- Top half of a palm-size toy quadcopter's body. It covers the gears, clamps four drives and carries the power button.
- Datum: floor under the centre; nose −y, z up.
- Lower shell: same outline, joint at z 25. Screws 1.4 x 5 come from below: on each diagonal arm at 31.7 and 52.2 mm from centre, heads seated at z 22.5; 7.4 mm from each rotor axis, ±62° from outward, seated at z 23.9; and at (±11.5, −37), seated at z 19.4. Arm and nose screws come out of cups 3.2 mm wide, 1.3 mm above their seats.
- Rotor axes (±47.5, ±47.5): gear 10.6 mm across up to z 29.1; propeller hub 5.3 mm across from z 32.5; blades above z 36.6. Pinion 4.1 mm across, 6.75 mm inboard, up to z 30.
- Drive ears to clamp: top at z 26.
- Switch plunger: end at (16.7, 0.4, 28.5), pushed toward −x, 0.2 mm, 2.2 N.
- Electronics reach z 36. Nose takes a camera bezel; the battery enters at the tail.
- Falls from 1 m. 100,000 a year.

The shell has to close, clamp and click in one piece, so I mould it in ABS with 1.1 mm walls, parted at the joint plane.

Each rotor gets a dome with a collar. The collar's 6.3 mm bore leaves 0.5 mm round the propeller hub. A smaller bump covers the pinion.

Bosses 3 mm across take the screws. The screws enter them by about 3.7 mm in the arms and 2.9 mm at the pods, points included. The pod bosses end at z 25.96, so they squeeze the drive ears by 0.04 mm. Their pilot holes are pointed like the screws, which spares the dome wall above.

The button is a tongue 5.6 mm wide, freed by a U-shaped slot of 0.7 mm. Its root is thinned from inside to 0.7 mm so that it bends. A pip behind it stands 0.3 mm off the plunger, so the switch isn't held down at rest. The slot faces sideways and needs the mould's only slide.

CAD program (CadQuery, mm):

```python
"""Upper shell."""

import math
import cadquery as cq

SPACING = 95
REACH = SPACING / math.sqrt(2)
CORNERS = {"front left": (-45, -1, -19), "rear left": (45, 1, -21), "rear right": (135, -1, -12), "front right": (-135, 1, -3)}
ARMS = [cq.Location((0, 0, 0), (0, 0, 1), way) * cq.Location((REACH, 0, 0)) for way, _, _ in CORNERS.values()]
LEFT_ARMS = ARMS[:2]  # the shells are drawn on the left side, x > 0, and mirrored
SIDES = (1, -1)
DRAFT = 1
CRUSH = 0.04  # by which a rib or boss is squeezed on what it holds
MODULE, PINION_TEETH, GEAR_TEETH = 0.3, 11, 34
CENTRES = MODULE * (PINION_TEETH + GEAR_TEETH) / 2
SEAM = 25
WALL, BELLY_WALL = 1.1, 1.3  # the melt has to pass the vents' pins in the belly
NOSE, TAIL, END_DRAFT = -43, 33, 3
NOSE_TILT = 10  # chin, bezel and camera look down by so many degrees
NOSE_WALL = 1.6
STEP = (16.2, 19.4)  # the belly pan ends between these
HULL = [(-43.5, 12, 28.4, 0, 13.5, 0, 3.8), (-40.5, 13.3, 30, 0, 11.8, 0, 3.6), (-37, 14.7, 31.5, 0.3, 10.9, 0, 3.5),
        (-28, 16.6, 34, 0.9, 10.2, 0.3, 3.3), (-15, 18.3, 36.1, 1.3, 10.8, 1.5, 3.2), (-2, 19, 37, 1.4, 12.3, 3, 3.3),
        (10, 18.6, 36.9, 1.4, 12.9, 3.3, 3.7), (STEP[0], 18.1, 36.5, 1.4, 13, 3.1, 4.1), (STEP[1], 17.7, 36.1, 1.4, 13, 0, 4.4),
        (26, 16.8, 35.1, 1.3, 13, 0, 5.1), (33.5, 15.5, 33.4, 1, 13.1, 0, 6.2)]
SHOULDER = 3.1  # fullness above the seam
SPINE, PAN = (0.46, 0.64), (0.64, 0.86)  # their flanks, as shares of the half width
ARM = [(13, 10.4, 32.4, 17.2), (20, 7.9, 31.3, 17.9), (28, 6.3, 30.2, 18.8), (38, 5.3, 29.3, 19.8), (48, 4.8, 28.9, 20.4),
       (55, 5.3, 29, 20.8), (60, 6.1, 29.3, 21.2), (64, 6.6, 29.5, 21.6)]
ARM_FULL = (2.3, 2.7)  # above and below the seam
ROOT_BLEND, POD_BLEND, SMALL_BLEND = 6, 3, 0.8
POD = [(2, 20.8), (6.4, 21.1), (8.5, 22.2), (9.4, SEAM), (8.6, 28.9), (6.5, 32), (3.6, 33.8)]  # radius, z
COLLAR_D, COLLAR_BORE, COLLAR_TOP, COLLAR_EDGE = 8.2, 6.3, 34.5, 0.4
BUMP_AT, BUMP_R, BUMP_TOP, BUMP_EDGE = -6.3, 4.1, 32, 1.5  # the cover over the pinion
LEG_FOOT = (5.6, [(-2.5, 4.1), (-0.8, 3.4), (0.7, 2.8), (2.1, 2), (3, 0)])
LEG_TOP = (5.8, [(-2, 4.6), (0, 4.3), (2.2, 3.7), (3.9, 2.2), (4.6, 0)])
LEG_SOLE, LEG_HIGH, FOOT_EDGE = 1.9, 22, 0.8
HEEL_D, HEEL_DRAFT = 8.8, 12  # the round step under the motor that carries the pad
PAD_T = 1
FINGER_NOTCH = (26.6, 10.4)
BUTTON_Y, BUTTON_W, BUTTON_Z, BUTTON_GAP = 0.4, 5.6, (28.2, 34.8), 0.7
BUTTON_HINGE, BUTTON_HINGE_X = 0.7, (13, 17.3)  # the tongue is thinned from inside, so that it bends
SCREW_L = 5
SCREW_PILOT = 1.1
BOSS_D = 3
WELL_FLOOR = 1.3
PILOT_TOP = 28
PILOT_POINT = 0.8
ARM_SCREWS, ARM_SEAT = (31.7, 52.2), 22.5  # from the centre
POD_SCREW_R, POD_SCREW_ANGLE, POD_SEAT = 7.4, 62, 23.9
NOSE_SCREW, NOSE_SEAT = (11.5, -37), 19.4
RIB, ARM_RIBS, RIB_Z = 1.1, (37.6, 48.2), (24.8, 27.2)
BEZEL = cq.Location((0, -44.9, 19.8)) * cq.Location((0, 0, 0), (1, 0, 0), NOSE_TILT)
BEZEL_HALF, BEZEL_Z, BEZEL_R = (8.4, 11), (-5.8, 6.7), (3.4, 2.1)  # at the chin and at the brow
BEZEL_DEEP = 6.2
BEZEL_PLAY = 0.15
BEZEL_TAB_W = 9
CAMERA_Y = 1.6
DECK_T = 1
DECK_TOP = SEAM + DECK_T
SWITCH_X = 14.6
SWITCH = (2.9, 3.5, 1.35)
PLUNGER = (0.65, 1.7, 0.9)
PIP_GAP = 0.3
PIP_X, PIP_W = SWITCH_X + SWITCH[0] / 2 + PLUNGER[0] + PIP_GAP, 2.4
FAR = 160
OVER = 42


def lean(length, degrees=DRAFT):
    return abs(length) * math.tan(math.radians(degrees))


def polar(r, degrees):
    return r * math.cos(math.radians(degrees)), r * math.sin(math.radians(degrees))


def peg(d, tip, root, at=(0, 0), draft=0.7 * DRAFT):
    """A round post or core pin along z, d across at its tip and growing toward its root."""
    cone = cq.Solid.makeCone(d / 2, d / 2 + lean(root - tip, draft), abs(root - tip))
    return cone.moved(cq.Plane((*at, tip), (1, 0, 0), (0, 0, root - tip)).location)


def bar(size, tip, root, at=(0, 0), draft=DRAFT / 2):
    """A rib, pad or core blade along z, of that size at its tip and growing toward its root."""
    more = 2 * lean(root - tip, draft)
    return (
        cq.Workplane("XY", origin=(*at, tip))
        .rect(*size)
        .workplane(offset=root - tip)
        .rect(size[0] + more, size[1] + more)
        .loft(ruled=True)
        .val()
    )


def block(x, y, z):
    return cq.Solid.makeBox(x[1] - x[0], y[1] - y[0], z[1] - z[0], cq.Vector(x[0], y[0], z[0]))


def spot(place, x, y, z=0):
    return (place * cq.Location((x, y, z))).toTuple()[0]


POD_SCREWS = [polar(POD_SCREW_R, s * POD_SCREW_ANGLE) for s in SIDES]
SHELL_SCREWS = [(*spot(arm, d - REACH, 0)[:2], ARM_SEAT, ARM_SEAT + WELL_FLOOR) for arm in ARMS for d in ARM_SCREWS]
SHELL_SCREWS += [(s * NOSE_SCREW[0], NOSE_SCREW[1], NOSE_SEAT, NOSE_SEAT + WELL_FLOOR) for s in SIDES]
SHELL_SCREWS += [(*spot(arm, *at)[:2], POD_SEAT, DECK_TOP - CRUSH) for arm in ARMS for at in POD_SCREWS]
LEFT_SCREWS = [screw for screw in SHELL_SCREWS if screw[0] > 0]


def ease(t):
    t = min(max(t, 0), 1)
    return t * t * (3 - 2 * t)


def even(rows, count):
    """Rows at even steps, on curves that pass through the given ones and never overshoot them."""
    steps = [math.hypot(b[0] - a[0], max(abs(v - u) for u, v in zip(a[1:3] + a[4:6], b[1:3] + b[4:6]))) for a, b in zip(rows, rows[1:])]
    rates = [[(v - u) / h for u, v in zip(a, b)] for a, b, h in zip(rows, rows[1:], steps)]
    slopes = [rates[0], *([2 * p * q / (p + q) if p * q > 0 else 0 for p, q in zip(a, b)] for a, b in zip(rates, rates[1:])), rates[-1]]
    out = []
    for i in range(count):
        s, k = i * sum(steps) / (count - 1), 0
        while k < len(steps) - 1 and s > steps[k]:
            s, k = s - steps[k], k + 1
        t, h = s / steps[k], steps[k]
        out.append([(1 + 2 * t) * (1 - t) ** 2 * a + t * (1 - t) ** 2 * h * p + t * t * (3 - 2 * t) * b + t * t * (t - 1) * h * q
                    for a, b, p, q in zip(rows[k], rows[k + 1], slopes[k], slopes[k + 1])])
    return out


def quarter(half, rise, full, count, inset, swell=0, band=(0, 1)):
    """A quarter of a section from its crown to the seam: a full ellipse with a raised middle band, taken inset inside."""
    turns = [k * math.pi / 400 for k in range(201)]
    shares = [(math.sin(t) ** (2 / full), abs(math.cos(t)) ** (2 / full)) for t in turns]
    fine = [cq.Vector(half * f, rise * g + swell * ease((band[1] - f) / (band[1] - band[0]))) for f, g in shares]
    run = [0]
    for a, b in zip(fine, fine[1:]):
        run.append(run[-1] + (b - a).Length)
    points = [(0, rise + swell - inset)]
    for k in range(1, count):
        s = run[-1] * k / count
        i = sum(r <= s for r in run) - 1
        way = (fine[i + 1] - fine[i]).normalized()
        p = fine[i] + way * (s - run[i])
        points.append((p.x + inset * way.y, p.y - inset * way.x))
    return points + [(half - inset, 0)]


def loop(side, place, start=0):
    """A closed curve through one side's points (across, along) and their mirror image."""
    points = side + [(-a, b) for a, b in side[-2:0:-1]]
    points = [cq.Vector(*place(a, b)) for a, b in points[start:] + points[:start]]
    return cq.Wire.assembleEdges([cq.Edge.makeSpline(points, periodic=True, parameters=list(range(len(points) + 1)))])


def flank(above, below):
    """One side of a section, from its keel over the seam to its crown."""
    return [(a, SEAM - b) for a, b in below] + [(a, SEAM + b) for a, b in above[-2::-1]]


def hull_body(inset):
    rows = [(y - 0.55 * inset * (y in STEP) + 0.3 * inset * (y == HULL[-1][0]), *rest) for y, *rest in HULL]
    sections = []
    for y, half, top, spine, low, pan, full in even(rows, 52):
        deep = inset * (1 + 0.1 * ease((-28 - y) / 10))  # the nose tapers, so its wall is deeper in the section
        low += (BELLY_WALL / WALL - 1) * inset * ease((STEP[0] - 1 - y) / 5)
        side = [cq.Vector(x, y, z) for x, z in flank(quarter(half, top - SEAM, SHOULDER, 14, deep, spine, SPINE), quarter(half, SEAM - low, full, 12, deep, pan, PAN))]
        side = [cq.Vector(-p.x, y, p.z) for p in side[2:0:-1]] + side + [cq.Vector(-p.x, y, p.z) for p in side[-2:-4:-1]]  # it runs on past the middle
        sections.append(cq.Wire.assembleEdges([cq.Edge.makeSpline(side, parameters=list(range(len(side)))), cq.Edge.makeLine(side[-1], side[0])]))
    return cq.Solid.makeLoft(sections).intersect(block((-inset, FAR / 2), (-FAR / 2, FAR / 2), (0, FAR / 2)))


def arm_body(inset):
    return cq.Solid.makeLoft([loop(flank(quarter(half, top - SEAM, ARM_FULL[0], 4, inset), quarter(half, SEAM - low, ARM_FULL[1], 4, inset)), lambda y, z: (d - REACH, y, z))
                              for d, half, top, low in even(ARM, 12)])


def pod_body(inset):
    rim = cq.Edge.makeSpline([cq.Vector(*p) for p in POD], [cq.Vector(1, 0.03), cq.Vector(-1, 0.45)])
    points = []
    for k in range(12):
        p, way = rim.positionAt(k / 11), rim.tangentAt(k / 11)
        points.append((p.x - inset * way.y, p.y + inset * way.x))
    return (
        cq.Workplane("YZ")
        .spline(points)
        .lineTo(0, points[-1][1])
        .lineTo(0, points[0][1])
        .close()
        .revolve(360, (0, 0, 0), (0, 1, 0))
        .val()
    )


def bump_body(inset):
    bump = peg(2 * (BUMP_R - inset), BUMP_TOP - inset, SEAM + 1, (BUMP_AT, 0), 6)
    return cq.Workplane(obj=bump).edges(">Z").fillet(BUMP_EDGE - inset).val()


def leg_section(z, inset):
    f = (z - LEG_SOLE) / (LEG_HIGH - LEG_SOLE)
    r = LEG_FOOT[0] + (LEG_TOP[0] - LEG_FOOT[0]) * f
    side = [cq.Vector(*polar(r, a)) - cq.Vector(CENTRES, 0) for a in (180, 150, 120, 90, 62)]
    side += [cq.Vector(*a) + (cq.Vector(*b) - cq.Vector(*a)) * f for a, b in zip(LEG_FOOT[1], LEG_TOP[1])]
    ways = [cq.Vector(0, 1), *((b - a).normalized() for a, b in zip(side, side[2:])), cq.Vector(0, -1)]
    return loop([(p.y - inset * way.x, p.x + inset * way.y) for p, way in zip(side, ways)], lambda y, x: (x, y, z), 3)


def leg_body(inset):
    leg = cq.Workplane(obj=cq.Solid.makeLoft([leg_section(LEG_SOLE + inset, inset), leg_section(SEAM - 0.5, inset)], True))
    if not inset:
        leg = leg.edges("<Z").fillet(FOOT_EDGE)
    return leg.union(peg(HEEL_D - 2 * inset, PAD_T + inset, LEG_SOLE + inset + 0.5, (-CENTRES, 0), HEEL_DRAFT)).val()


def collar_body():
    collar = peg(COLLAR_D, COLLAR_TOP, POD[-2][1], draft=8)
    return cq.Workplane(obj=collar).edges(">Z").fillet(COLLAR_EDGE).val()


def blend(body, others, r):
    """The bodies as one, with fillets along the edges where they meet."""
    both = body.fuse(*others)
    old = [edge for part in (body, *others) for edge in part.Edges()]
    seams = []
    for edge in both.Edges():
        middle = cq.Vertex.makeVertex(*edge.positionAt(0.5).toTuple())
        if all(middle.distance(other) > 0.001 for other in old):
            seams.append(edge)
    return both.fillet(r, seams)


def skin(inset=0):
    """The left half of the craft's body as one solid; with inset, the room inside it."""
    limb = blend(arm_body(inset), [pod_body(inset)], POD_BLEND + inset)
    if inset:
        limb = limb.fuse(bump_body(inset), leg_body(inset))
    else:
        limb = blend(limb, [bump_body(0)], SMALL_BLEND)
        limb = blend(limb, [leg_body(0)], SMALL_BLEND)
        limb = limb.fuse(collar_body())
    return blend(hull_body(inset), [limb.moved(arm) for arm in LEFT_ARMS], ROOT_BLEND + inset)


def end_cut(y, way):
    """What lies beyond the nose (way -1) or the tail; the end leans in above and below the seam."""
    low, top = (y - way * lean(18, degrees) for degrees in (NOSE_TILT if way < 0 else END_DRAFT, END_DRAFT))
    outline = [(low, SEAM - 18), (y, SEAM), (top, SEAM + 18), (y + way * 5, SEAM + 18), (y + way * 5, SEAM - 18)]
    return cq.Workplane("YZ", origin=(-17, 0, 0)).polyline(outline).close().extrude(34).val()


def bezel_outline(more=0):
    """The bezel's rim, widest at the seam."""
    chin, brow = BEZEL_HALF[0] + more, BEZEL_HALF[1] + more
    low, high = BEZEL_Z[0] - more, BEZEL_Z[1] + more
    return (
        cq.Sketch()
        .polygon([(-chin, low), (chin, low), (brow, high), (-brow, high), (-chin, low)])
        .vertices("<Y")
        .fillet(BEZEL_R[0] + more)
        .reset()
        .vertices(">Y")
        .fillet(BEZEL_R[1] + more)
        .reset()
    )


def room():
    recess = (
        cq.Workplane("XZ", origin=(0, CAMERA_Y, 0))
        .placeSketch(bezel_outline(BEZEL_PLAY))
        .extrude(CAMERA_Y - BEZEL_DEEP)
        .intersect(cq.Workplane(obj=block((-WALL, 20), (-20, 20), (-20, 20))))
        .val()
    )
    return cq.Workplane(obj=skin(WALL)).cut(cq.Workplane(obj=end_cut(NOSE + NOSE_WALL, -1))).union(cq.Workplane(obj=recess.moved(BEZEL))).val()


def bezel_stop(touch, tip, root, play):
    """A rib behind the bezel; touch and tip are heights in the bezel's frame."""
    return bar((BEZEL_TAB_W - 2, RIB), spot(BEZEL, 0, BEZEL_DEEP, tip)[2], root, (0, spot(BEZEL, 0, BEZEL_DEEP, touch)[1] + play + RIB / 2))


def pilot(x, y, seat, mouth):
    """The hole for a shell screw; under a dome it is pointed like the screw, which spares the wall"""
    d, end = SCREW_PILOT - 0.1, seat + SCREW_L + 0.5
    if end < PILOT_TOP + 0.5:
        return peg(d, PILOT_TOP, mouth - 0.5, (x, y), DRAFT)
    profile = [(0, mouth - 0.5), (d / 2 + lean(end - mouth), mouth - 0.5), (d / 2, end - PILOT_POINT), (d / 4, end), (0, end)]
    return cq.Workplane("XZ").polyline(profile).close().revolve(360, (0, 0, 0), (0, 1, 0)).translate((x, y, 0)).val()


def upper_hollow():
    """What the upper shell's left half leaves free from below: its room, less bosses and ribs."""
    hollow = block((-WALL, FAR / 2), (-FAR / 2, FAR / 2), (0, SEAM)).fuse(room()).clean()
    posts = [peg(BOSS_D, top, 33, (x, y), 1.5 * DRAFT) for x, y, _, top in LEFT_SCREWS]
    posts += [bar((RIB, 10), RIB_Z[1], 30, (d - REACH, 0)).moved(arm) for arm in LEFT_ARMS for d in ARM_RIBS]
    posts += [bezel_stop(BEZEL_Z[1] - 0.6, BEZEL_Z[1] - 0.6, 31, BEZEL_PLAY)]
    hollow = hollow.cut(*posts).clean()
    return hollow.fuse(*[pilot(*screw) for screw in LEFT_SCREWS]).clean()


def upper_openings():
    """What is formed from above in the left half: the collars' bores, the finger notch and both ends."""
    cuts = [peg(COLLAR_BORE, 31.5, OVER, draft=DRAFT).moved(arm) for arm in LEFT_ARMS]
    return cuts + [peg(2 * FINGER_NOTCH[1], 31.5, OVER, (0, sum(FINGER_NOTCH)), END_DRAFT), end_cut(NOSE, -1), end_cut(TAIL, 1)]


def button_slot():
    """The U-shaped cut that frees the power button's tongue in the left shoulder."""
    high = BUTTON_Z[1] - BUTTON_Z[0]

    def tongue(more):
        return (
            cq.Workplane("YZ", origin=(12, BUTTON_Y, BUTTON_Z[1]))
            .rect(BUTTON_W + 2 * more, 2 * (high + more))
            .extrude(10)
            .edges("|X")
            .fillet(0.6 + more)
        )

    above = cq.Workplane("YZ", origin=(12, BUTTON_Y, BUTTON_Z[1] + high)).rect(2 * BUTTON_W, 2 * high).extrude(10)
    return tongue(BUTTON_GAP).cut(tongue(0)).cut(above)


def button_relief():
    """What the hinge of the tongue loses from inside"""
    half = (BUTTON_W + BUTTON_GAP) / 2
    return hull_body(BUTTON_HINGE).intersect(block(BUTTON_HINGE_X, (BUTTON_Y - half, BUTTON_Y + half), (SEAM + 1, OVER)))


def button_pip():
    """The pip behind the tongue that presses the switch"""
    low, top = BUTTON_Z[0] + 0.1, BUTTON_Z[0] + 3.9
    outline = [(PIP_X, low), (PIP_X + 1.15, low), (PIP_X + 0.35, top), (PIP_X - lean(top - low, 0.5), top)]
    return cq.Workplane("XZ", origin=(0, BUTTON_Y - PIP_W / 2, 0)).polyline(outline).close().extrude(-PIP_W)


shell = cq.Workplane(obj=skin()).cut(cq.Workplane(obj=upper_hollow()))
for opening in upper_openings():
    shell = shell.cut(cq.Workplane(obj=opening))

result = (
    shell.mirror("YZ", union=True)
    .cut(cq.Workplane(obj=button_relief()))
    .cut(button_slot())
    .union(button_pip())
)
```
